- Gripping lever of a sprue picker's gripper. Two face each other, 6,000 a year in all; one shape for both is wanted.
- Datum: its pivot axis, with the jaws shut. Forward is toward the sprue.
- Pivot: a 6.96 mm pin between plates 16 mm apart. The plates end 6.5 mm ahead.
- The jaws meet on a plane 7 mm inward of the pivot.
- Drive: a 3.58 mm link pin 15.5 mm behind and 11.7 mm outward, in a link with a 7.6 mm gap. The link pushes with up to 323 N, which makes 5.6 N m. Each jaw swings 17 degrees.
- It grips sprues of about 6 mm, at 80 °C, some 25 mm ahead of the pivot, and must hold them against a 60 N forward pull. Empty jaws close on each other.
- Overall thickness of the gripper: 30 mm at most.

Smooth faces would let a sprue slip, so the 29 × 20 mm pad carries pyramids 0.6 mm high at 1.4 mm pitch. Between the teeth alone, 25 mm from the pivot, a 6 mm sprue is held with only 50 to 75 N at 0.6 MPa (friction 0.3 to 0.5), up to 10 N short of the 60 N wanted. A 3.6 mm half-round groove therefore crosses the pad 25.3 mm from the pivot; a sprue lying in it must climb out. At friction 0.3 each jaw's 2.02 N m, on a 22 mm lever, press the groove's front edge on the sprue with 92 N, leaning 46 degrees back against the pull: 2 × 92 × sin 46° makes about 130 N. The robot must be set to take sprues in the grooves, as beside them only the teeth hold. The teeth end 0.1 mm below a plain 3 mm land at the tip, so empty jaws meet on the land and the points stay sharp.

Teeth, back rib and curved 5 mm arm would take long to mill. I investment cast the lever in 42CrMo4, then face and ream the bosses, harden, hone and nickel plate.

The pivot boss is 15.8 mm high and the tail boss 7.4 mm, which leaves 0.2 mm of play each. The long pivot boss keeps the jaw from tilting, though at 9 mm across it has only 1 mm of wall around the 7 mm bore. The shape is symmetrical about its mid-plane, so turned over it is the opposite jaw.

The part in CadQuery (millimetres):

```python
"""Jaw. Pivot on the z axis, tip toward -x, teeth toward +y. Turned over, it is the other jaw."""

import math
import cadquery as cq

LEAD_IN = 0.3
BLOCK_HEIGHT = 16
PIVOT_PITCH = 14
PIVOT_HOLE = 7
PAD_TIP, PAD_HEEL, PAD_HEIGHT, PAD_THICKNESS = 38.5, 9.5, 20, 4.5
TIP_RADIUS, HEEL_RADIUS, CAST_EDGE = 3.5, 1.5, 0.5
RIB_WIDTH, RIB_HEIGHT = 7.5, 1.5
TIP_LAND, TOOTH_PITCH, TOOTH_BASE, TOOTH_HEIGHT = 3, 1.4, 1.3, 0.6
TOOTH_SUNK = 0.1  # empty jaws meet on their lands, never on the points of their teeth
TOOTH_ROWS, TEETH_AHEAD, TEETH_BEHIND = 14, 6, 9  # these put the groove where the sprue is gripped
NOTCH_D = 3.6  # half-round groove across the teeth
ARM_THICKNESS, ARM_RUNS_OUT, ARM_SWEEP, ARM_STEP = 5, 17.5, 80, 0.1
ARM_INSIDE = 5
BOSS_D, BOSS_BLEND = 9, 1
END_PLAY = 0.2  # of the jaw between the plates, and of its tail in the link
TAIL_BACK, TAIL_OUT, TAIL_D = 15.5, 11.7, 7
LINK_GAP = 7.6
JOURNAL_HOLE = 3.65  # runs on the ANSI 35 pin
BOSS_HEIGHT = BLOCK_HEIGHT - END_PLAY
TAIL_HEIGHT = LINK_GAP - END_PLAY
PAD_FACE = PIVOT_PITCH / 2
PAD_BACK = PAD_FACE - PAD_THICKNESS
TOOTH_ROOT = PAD_FACE - TOOTH_SUNK - TOOTH_HEIGHT
NOTCH_AT = PAD_TIP - TIP_LAND - TEETH_AHEAD * TOOTH_PITCH - NOTCH_D / 2
TAIL = (TAIL_BACK, -TAIL_OUT, 0)
SIDES = (-1, 1)


def rims(body, diameter, *heights):
    """The round edges of that diameter at those heights."""
    return [edge for edge in body.edges().vals()
            if edge.geomType() == "CIRCLE"
            and math.isclose(2 * edge.radius(), diameter, abs_tol=1e-4)
            and any(math.isclose(edge.arcCenter().z, z, abs_tol=1e-4) for z in heights)]


def jaw_pad():
    """The smooth pad and the rib on its back."""
    length = PAD_TIP - PAD_HEEL
    rib = (cq.Workplane(origin=(-PAD_TIP, PAD_BACK - RIB_HEIGHT, 0))
           .box(length, RIB_HEIGHT, RIB_WIDTH, centered=(False, False, True)))
    return (cq.Workplane(origin=(-PAD_TIP, PAD_BACK, 0))
            .box(length, PAD_THICKNESS, PAD_HEIGHT, centered=(False, False, True))
            .edges("|Y and <X").fillet(TIP_RADIUS)
            .edges("|Y and >X").fillet(HEEL_RADIUS)
            .union(rib)
            .edges().fillet(CAST_EDGE))


def jaw_arm():
    """The web that sweeps from the rib past the pivot to the tail. Its ends are buried and stay sharp."""
    across = cq.Vector(TAIL_OUT, TAIL_BACK, 0).normalized() * (TAIL_D / 2 - ARM_STEP)
    outer = (TAIL[0] - across.x, TAIL[1] - across.y)
    inner = (TAIL[0] + across.x, TAIL[1] + across.y)
    return (cq.Workplane(origin=(0, 0, -ARM_THICKNESS / 2))
            .moveTo(-ARM_RUNS_OUT, PAD_BACK - RIB_HEIGHT + ARM_STEP)
            .radiusArc(outer, ARM_SWEEP)
            .lineTo(*inner)
            .lineTo(ARM_INSIDE / 3, ARM_INSIDE)
            .lineTo(-ARM_RUNS_OUT, ARM_INSIDE)
            .close()
            .extrude(ARM_THICKNESS)
            .edges(cq.selectors.NearestToPointSelector((ARM_INSIDE / 3, ARM_INSIDE, 0))).fillet(ARM_INSIDE)
            .faces("|Z").edges("not(<X or >X)").fillet(CAST_EDGE))


def jaw_lever(stock=0.0):
    """The jaw without teeth and holes, with that much stock on the ends of its bosses."""
    flats = [side * ARM_THICKNESS / 2 for side in SIDES]
    lever = (jaw_arm()
             .union(jaw_pad())
             .union(cq.Workplane().cylinder(BOSS_HEIGHT + 2 * stock, BOSS_D / 2))
             .union(cq.Workplane(origin=TAIL).cylinder(TAIL_HEIGHT + 2 * stock, TAIL_D / 2)))
    lever = lever.newObject(rims(lever, BOSS_D, *flats) + rims(lever, TAIL_D, *flats)).fillet(BOSS_BLEND)
    # The field of teeth is sunk behind a plain land at the tip
    field = (cq.Workplane(origin=(TIP_LAND - PAD_TIP, TOOTH_ROOT, 0))
             .box(PAD_TIP, PAD_FACE - TOOTH_ROOT, PAD_HEIGHT, centered=(False, False, True)))
    notch = cq.Workplane(origin=(-NOTCH_AT, PAD_FACE, 0)).cylinder(2 * PAD_HEIGHT, NOTCH_D / 2)
    return lever.cut(field).cut(notch)


def jaw_teeth():
    """A square grid of pyramids on each side of the cross groove."""
    tooth = cq.Solid.makeWedge(TOOTH_BASE, TOOTH_HEIGHT, TOOTH_BASE,
                               TOOTH_HEIGHT, TOOTH_HEIGHT, TOOTH_BASE - TOOTH_HEIGHT, TOOTH_BASE - TOOTH_HEIGHT,
                               pnt=cq.Vector(-TOOTH_BASE / 2, 0, -TOOTH_BASE / 2))
    columns = [-NOTCH_AT + way * (NOTCH_D / 2 + (k + 0.5) * TOOTH_PITCH)
               for way, count in ((-1, TEETH_AHEAD), (1, TEETH_BEHIND)) for k in range(count)]
    rows = [(k - (TOOTH_ROWS - 1) / 2) * TOOTH_PITCH for k in range(TOOTH_ROWS)]
    return cq.Workplane().newObject(
        [tooth.moved(cq.Location(cq.Vector(x, TOOTH_ROOT, z))) for x in columns for z in rows])


jaw = (jaw_lever()
       .cut(cq.Workplane().cylinder(2 * BOSS_HEIGHT, PIVOT_HOLE / 2))
       .cut(cq.Workplane(origin=TAIL).cylinder(2 * TAIL_HEIGHT, JOURNAL_HOLE / 2)))
jaw = jaw.newObject(rims(jaw, PIVOT_HOLE, -BOSS_HEIGHT / 2, BOSS_HEIGHT / 2)
                    + rims(jaw, JOURNAL_HOLE, -TAIL_HEIGHT / 2, TAIL_HEIGHT / 2)).chamfer(LEAD_IN)

result = jaw.union(jaw_teeth())
```
